A hollow stainless stem carries a vacuum chamber's moving stage. It hangs in an aluminium yoke, and this part holds the two together.

- The stem has an M27 × 1.5 thread and passes through a 30.5 mm hole in the yoke. Its shoulder bears from above, through a ring, and this part closes the joint from below.
- Datum: the yoke's underside. A water fitting on the stem begins 12 mm below it.
- Sideways, nothing stands within 50 mm of the stem's axis.
- The drive pulls with up to 260 N, in both directions.
- It is undone for service after months in place, and must not seize on the stem.
- Air side, at room temperature
- 100 a year

Stainless on stainless tends to gall, and a seized thread here would cost the whole stem. Brass runs freely on it, and 260 N asks nothing of its strength.

There are 12 mm below the yoke, so the nut is 10 mm high and leaves 2 mm to the water fitting. That still gives more than six turns of thread.

The yoke's hole is wider than the thread, so the bearing face needs some width. Hexagon bar 41 mm across flats gives a face of 40 mm diameter, or nearly 5 mm all round the hole. Bar of 36 mm would leave little more than 2 mm, on soft aluminium.

The bar is sawn, faced, chamfered at 30° on both sides and threaded. With both sides alike it can't be put on the wrong way round.

The part in CadQuery (millimetres):

```python
"""Stem nut. Its upper face, at z = 10, bears on the yoke's underside."""

import math
import cadquery as cq

STEM_THREAD = 27

thread = STEM_THREAD
flats = 41
high = 10

r, corner = flats / 2, flats / math.sqrt(3) + 0.5
slope = (corner - r + 0.5) * math.tan(math.radians(30))

# Profile of (radius, z) about z
envelope = (
    cq.Workplane("XZ")
    .polyline([(0, 0), (r - 0.5, 0), (corner, slope), (corner, high - slope), (r - 0.5, high), (0, high)])
    .close()
    .revolve(360, (0, 0, 0), (0, 1, 0))
)

nut = (
    cq.Workplane("XY")
    .polygon(6, flats / math.cos(math.radians(30)))
    .extrude(high)
    .intersect(envelope)
    .faces(">Z")
    .workplane(origin=(0, 0, high))
    .hole(thread)
)

result = nut
```
